The battery of a small drone is strapped down on a flat, hard metal plate and must not slide or chafe. Design what lies between them.

The battery's base is 58 × 29, centred at (0, 14.5) from the rotor centre, y to the rear, mm. A strap presses it down, pulled by hand with up to 60 N a side. The pack is swapped after every flight, and the part must stay on the plate.

In the plate are two hexagonal openings, pointing fore and aft: 10 from centre to corner at (0, 5.5), and 3.5 at (0, 37). Four flush screws, 4.5 across, hold a circuit board at (0, −12.5), (±18, 5.5) and (0, 23.5). This part must not keep a key from any of them. Keep inside x ±15.5 and between y −15 and 46, where other parts stand. 20,000 a year.

Grip and softness call for rubber, and the part is flat, so it needs no mould. I use self-adhesive EPDM strip, 1.5 mm thick, cut on a steel-rule die in one stroke. The adhesive keeps it on the plate when the pack comes off.

The outline is 25.2 mm wide under the middle of the pack, where the strap presses, and 14 mm wide toward the tail. It runs from y −9.3 to 44.2, so the rear of the pack is supported to its end. The front and side screws lie outside it. The rear one would be covered, so a 4.6 mm hole leaves its head open to the key.

The two hexagonal openings are repeated in the pad, so no adhesive lies bare over a hole to collect dust. Corners of the outline have 1.5 mm radii, which a bent steel rule can follow.

The model, in FreeCAD:

```python
"""Battery pad."""

import FreeCAD as App
import Part
from FreeCAD import Vector
from math import cos, pi, sin, sqrt

STACK_PITCH, STACK_Y = 25.5, 5.5  # 25.5 x 25.5 M2 flight board pattern, turned 45 degrees
STACK_R = STACK_PITCH / sqrt(2)
HATCHES, HEXAGON_FILLET = ((STACK_Y, 10), (37, 3.5)), 1.6  # y and radius
PAD_T = 1.5


def both(half):
    """A closed outline from its +x half."""
    return [*half, *[(-x, y) for x, y in reversed(half) if x]]


def outline(points, radius):
    """A plate of the pad's thickness with rounded corners."""
    wire = Part.makePolygon([Vector(x, y, 0) for x, y in [*points, points[0]]])
    plate = Part.Face(wire).extrude(Vector(0, 0, PAD_T))
    corners = [e for e in plate.Edges if abs(e.CenterOfMass.z - PAD_T / 2) < 1e-4]
    return plate.makeFillet(radius, corners)


STACK_SPOTS = [(STACK_R, STACK_Y), (0, STACK_Y + STACK_R), (-STACK_R, STACK_Y), (0, STACK_Y - STACK_R)]


def hexagon_corners(r):
    return [(r * sin(k * pi / 3), r * cos(k * pi / 3)) for k in range(6)]


PAD_EDGE = [(8, -9.3), (12.6, -4), (12.6, 16), (7, 25), (7, 44.2)]
PAD_FILLET, PAD_KEY_HOLE = 1.5, 4.6


def make_battery_pad():
    """Self-adhesive rubber, die cut."""
    pad = outline(both(PAD_EDGE), PAD_FILLET)
    for y, r in HATCHES:
        pad = pad.cut(outline(hexagon_corners(r), HEXAGON_FILLET).translated(Vector(0, y, 0)))
    # lets a key reach the board's rear screw
    return pad.cut(Part.makeCylinder(PAD_KEY_HOLE / 2, PAD_T, Vector(*STACK_SPOTS[1], 0)))


result = make_battery_pad()
Part.show(result)
```
